- Spacer on the swivel stem of a wheelchair's front caster. It sits between the fork's flat crown and the lower bearing.
- The stem is 12 mm in diameter and passes through.
- Above is a 6001 ball bearing. Only its inner ring, 12 mm bore and 17.1 mm outside, may be touched.
- The bearing's lower face is flush with the end of a fixed steel housing, 32 mm in diameter. The turning crown must clear that housing by at least 3 mm.
- The stem's nut clamps crown, spacer and inner ring together; allow 10 kN.
- Road splash and grit.
- Two per chair, 20,000 a year.

The collar passes the clamp load from crown to inner ring and keeps the crown off the housing. A short piece sawn from steel tube does both, so there is nothing to machine or form.

I use 16 x 1.8 mm tube in S355. Its 16 mm outside stays within the 17.1 mm inner ring, so the collar can't rub on the shield or the outer ring. The 12.4 mm bore slips over the 12 mm stem.

The section is π/4 x (16² - 12.4²) = 80 mm², so 10 kN gives 125 MPa, about a third of yield.

At 5 mm long, it leaves 2 mm more than the least gap under the housing, which gives grit room to fall out. The ends are cut square, because a slanted end would tilt the inner ring. Chrome protects it from splash.

CAD program (CadQuery, mm):

```python
"""Stem collar."""

import cadquery as cq

BUSH_D = 16
BUSH_WALL = 1.8
COLLAR = 5

result = (
    cq.Workplane("ZX")
    .circle(BUSH_D / 2)
    .circle(BUSH_D / 2 - BUSH_WALL)
    .extrude(COLLAR)
)
```
